Please design the swinging head of a mitre gauge for a disc sander's table. The user holds work against its fence and pushes it to the disc.

It lies on the table and turns on a 6 mm pin that stands 6.2 mm high. That pin is the datum. The table's edge is 68 mm away, with the disc 1.5 mm beyond. The pin sits in a steel bar, 6 mm thick and flush with the table, that runs parallel to the disc. An M6 clamp screw enters the bar 43 mm from the pin; it reaches 12.4 mm below its 12 mm washer and needs at least 5 mm of thread. A fixed pointer's tip lies 61 mm from the pin, 7 mm above the table.

The head must swing at least 55 degrees to both sides and show its angle. Hands push with up to 100 N. 20,000 a year, in dust.

A half disc gives the clamp its arc and the scale its rim, with the fence along the straight side. Moulded in ABS, it comes out with slot and ticks finished.

The fence reaches 67 mm from the pin at its foot, so when square it supports work to within 1 mm of the table's edge, and it clears the disc at any angle. Swung 45 degrees, it ends 16 or 26 mm short of the edge, depending on the side. It is 41 mm high, and its ends slope in to 80 mm at the top.

The floor's top is 7 mm up. With 12.4 mm of screw below the washer, that leaves 5.4 mm of thread in the bar. The curved slot, 43 mm from the pin, allows 63 degrees each way. Its rim runs down to the table, so the clamp presses on solid walls and not on a hollow shell.

Elsewhere the head is a 2.5 mm shell. Ticks every 5 degrees lie on a bevel under the pointer's tip. If they were all alike, the user would have to count nine of them to find 45 degrees. So the ticks at 0, 15, 30, 45 and 60 degrees stand out: they start 54.6 mm from the pin and the others 58 mm, which makes those over 3 mm shorter. The scale bears no figures; 45 degrees is the third long tick from the middle one, which stands for square. The short ticks' inner ends have draft, as ends square to the bevel would catch in the mould.

The model, in FreeCAD:

```python
"""Gauge head."""

import FreeCAD as App
import Part
from FreeCAD import Vector
from math import radians, tan

arc_width = 6.2
gauge_turn = 63
gauge_r = 66
gauge_floor = 7
gauge_knob_r = 43
fence_face, fence_height = 7, 41
shell_wall = 2.5

origin = Vector(0, 0, 0)
z_axis = Vector(0, 0, 1)


def polygon_face(points):
    return Part.Face(Part.makePolygon(points + points[:1]))


def post(d, z0, z1, draft):
    """Round boss or hole, d across at z0 and narrowing by the draft toward z1."""
    height = abs(z1 - z0)
    direction = Vector(0, 0, 1 if z1 > z0 else -1)
    return Part.makeCone(d / 2, d / 2 - height * tan(radians(draft)), height, Vector(0, 0, z0), direction)


def arc_slot(width, z0, draft):
    """A slot along the knob's arc, width across at z0 and narrowing by the draft down to z = 0."""
    top = width / 2
    bottom = top - z0 * tan(radians(draft))
    section = polygon_face([
        Vector(gauge_knob_r - bottom, 0, 0),
        Vector(gauge_knob_r - top, 0, z0),
        Vector(gauge_knob_r + top, 0, z0),
        Vector(gauge_knob_r + bottom, 0, 0),
    ])
    band = section.revolve(origin, z_axis, 2 * gauge_turn).rotated(origin, z_axis, -gauge_turn)
    # half-round ends
    knob = Vector(gauge_knob_r, 0, 0)
    end = Part.makeCone(bottom, top, z0, knob, z_axis, 180)
    return band.multiFuse([
        end.rotated(origin, z_axis, gauge_turn),
        end.rotated(knob, z_axis, 180).rotated(origin, z_axis, -gauge_turn),
    ]).removeSplitter()


def body(inset):
    r, top = gauge_r - inset, gauge_floor - inset
    half_disc = polygon_face([
        Vector(0, y, z)
        for y, z in [(0, 0), (r, 0), (r - 0.2, top - 3), (r - 10, top), (0, top)]
    ]).revolve(origin, Vector(0, 0, -1), 180)
    fence = polygon_face([
        Vector(inset - fence_face, -80, 0),
        Vector(6 - inset, -80, 0),
        Vector(2.5 - inset, -80, fence_height - inset),
        Vector(inset - fence_face + 0.4, -80, fence_height - inset),
    ]).extrude(Vector(0, 160, 0))
    ends = [(r + 1, 0), (r + 0.6, 14 - inset / 2), (40 - inset / 2, fence_height - inset)]
    fence_outline = polygon_face([
        Vector(-20, y, z)
        for y, z in ends + [(-y, z) for y, z in reversed(ends)]
    ]).extrude(Vector(40, 0, 0))
    part = half_disc.fuse(fence.common(fence_outline)).removeSplitter()
    # pivot boss
    if inset:
        return part.cut(post(13, fence_height, 0, 0.7))
    return part.fuse(post(13, 0, fence_height, 0.7)).removeSplitter()


outside, room = body(0), body(shell_wall)

# a tick each 5 degrees, long at each 15
tick = Part.makeBox(16, 1, 2, Vector(-8, -0.5, -1))
tick = tick.rotated(origin, Vector(0, 1, 0), 17)
tick = tick.translated(Vector(gauge_r - 5, 0, gauge_floor - 0.9))
short_tick = tick.cut(post(2 * (gauge_r - 8), 0, 10, 1))  # its inner end has draft, to leave the mould
ticks = []
for angle in range(-60, 61, 5):
    ticks.append((short_tick if angle % 15 else tick).rotated(origin, z_axis, angle))

head = (
    outside
    .cut(room)
    .fuse(arc_slot(arc_width + 2 * shell_wall, gauge_floor - 1, 1))
    .removeSplitter()
    .cut(arc_slot(arc_width + 0.14, gauge_floor, 0.6))
    .cut(post(9, fence_height, 11, 1))
    .cut(post(6.4, 11, 0, 0.55))
    .cut(ticks)
    .removeSplitter()
)

result = head
Part.show(result)
```
